Three of these close on a pipe of 21.3 to 60.3 mm in a threading machine's chuck; each takes 3 kN sideways from the cutting torque. Radii are from the spindle's axis, depths forward from the face between chuck body and scroll disc. The body, 89 mm in radius with a 66 mm bore, has a radial slot 24 mm wide and 16 mm deep, then one 14 mm wide through to its front at 28 mm, ending at 58 mm radius. The scroll has three spiral grooves, 5.5 mm wide and 5 mm deep, 9 mm apart. With the grip at 30 mm radius they cross the jaw at 73 and 82 mm; the jaw moves 3 mm out and 21 mm in from there. A hard steel grip insert, 10 mm across and 19.8 mm long, lies parallel to the pipe with its axis 4.6 mm behind the pipe's surface. It must rock 10 degrees each way and stay in when no pipe is there. Its back has a 3.4 mm wide notch at mid-length, 3.2 mm from its axis. 4,500 a year.

The jaw is milled from C45. Its scroll teeth rub hardest, so they alone are induction-hardened, to 52 HRC and 2 mm deep.

A slide 23.76 mm wide fills the wide slot, with 0.24 mm of play. A nose 13.6 mm wide passes through the narrow one, so on large pipes the body supports it close to the grip. On a 21.3 mm pipe the nose's straight sides lie wholly inside the body's bore, and on a 26.7 mm pipe only their last 0.5 mm is in the slot, so there the slide has to hold it alone. The nose reaches a depth of 36 mm, which fits the whole insert in front of the slide. With the jaw fully open it stops 1 mm short of the slot's end, and the slide is flush with the body.

Two curved teeth, 9 mm apart, share the closing force. They are 4.9 mm thick and 4.5 mm high, so they run free in the grooves.

The insert's seat is 10.1 mm across. The jaw's face is cut back 2.2 mm from the pipe, which leaves a mouth 8.9 mm wide, too narrow for the insert to fall out. A 3 mm cross hole, 5.3 mm behind the insert's axis, takes a pin that limits the rocking.

The part in FreeCAD (millimetres):

```python
"""Front jaw.

x runs outward from the grip, which is at 30 mm radius here.
z runs back from the face between body and scroll, so depths are negative.
"""

import math
import FreeCAD as App
import Part
from FreeCAD import Vector

SLOT = 24
DEEP = 16
JAW = 56
NOSE = 36
TEETH = (43, 52)
GROOVE = 5.5
GROOVE_DEEP = 5
INSERT_D = 10
INSERT_L = 20
INSERT_GROOVE = 4
INSERT_FLAT = 3.2


def arc_slot(r, start, end, width):
    def polar(radius, angle, along=0):
        a = math.radians(angle)
        return Vector(radius * math.cos(a) - along * math.sin(a),
                      radius * math.sin(a) + along * math.cos(a), 0)

    inner, outer, middle = r - width / 2, r + width / 2, (start + end) / 2
    arcs = [
        Part.Arc(polar(inner, start), polar(inner, middle), polar(inner, end)),
        Part.Arc(polar(inner, end), polar(r, end, width / 2), polar(outer, end)),
        Part.Arc(polar(outer, end), polar(outer, middle), polar(outer, start)),
        Part.Arc(polar(outer, start), polar(r, start, -width / 2), polar(inner, start)),
    ]
    return Part.Face(Part.Wire([arc.toShape() for arc in arcs]))


def upright_edges(shape, x):
    return [e for e in shape.Edges
            if e.BoundBox.ZLength > 1
            and abs(e.BoundBox.XMin - x) < 0.01 and abs(e.BoundBox.XMax - x) < 0.01]


INSERT_AT = Vector(math.sqrt(INSERT_D ** 2 - INSERT_GROOVE ** 2) / 2, 0, INSERT_L / 2 - NOSE)

# Slide, nose and teeth; the teeth are curved to bear flat on the scroll's ribs.
half, face = SLOT / 2 - 0.12, 2.2

outline = [(face, -7), (face + half - 7, -half), (JAW, -half),
           (JAW, half), (face + half - 7, half), (face, 7), (face, -7)]
slide = Part.Face(Part.makePolygon([Vector(x, y, 0.2 - DEEP) for x, y in outline]))
slide = slide.extrude(Vector(0, 0, DEEP - 0.25))
slide = slide.makeFillet(2, upright_edges(slide, JAW))

nose = Part.makeBox(24 - face, 2 * 6.8, NOSE - DEEP + 0.2, Vector(face, -6.8, -NOSE))
nose = nose.makeFillet(1, upright_edges(nose, face))
nose = nose.makeFillet(4.5, upright_edges(nose, 24))

tooth = arc_slot(43, -4.6, 4.6, GROOVE - 0.6).extrude(Vector(0, 0, GROOVE_DEEP - 0.45))
tooth.translate(Vector(-43, 0, -0.05))
tooth.rotate(Vector(0, 0, 0), Vector(0, 0, 1), -3.7)

piece = slide.fuse(nose)
for x in TEETH:
    piece = piece.fuse(tooth.translated(Vector(x, 0, 0)))
piece = piece.removeSplitter()

insert_seat = Part.makeCylinder((INSERT_D + 0.1) / 2, INSERT_L, Vector(INSERT_AT.x, 0, -NOSE))
insert_pin = Part.makeCylinder(
    3 / 2, 14, Vector(INSERT_AT.x + INSERT_FLAT + 2.1, -7, INSERT_AT.z), Vector(0, 1, 0))

result = piece.cut(insert_seat).cut(insert_pin)
Part.show(result)
```
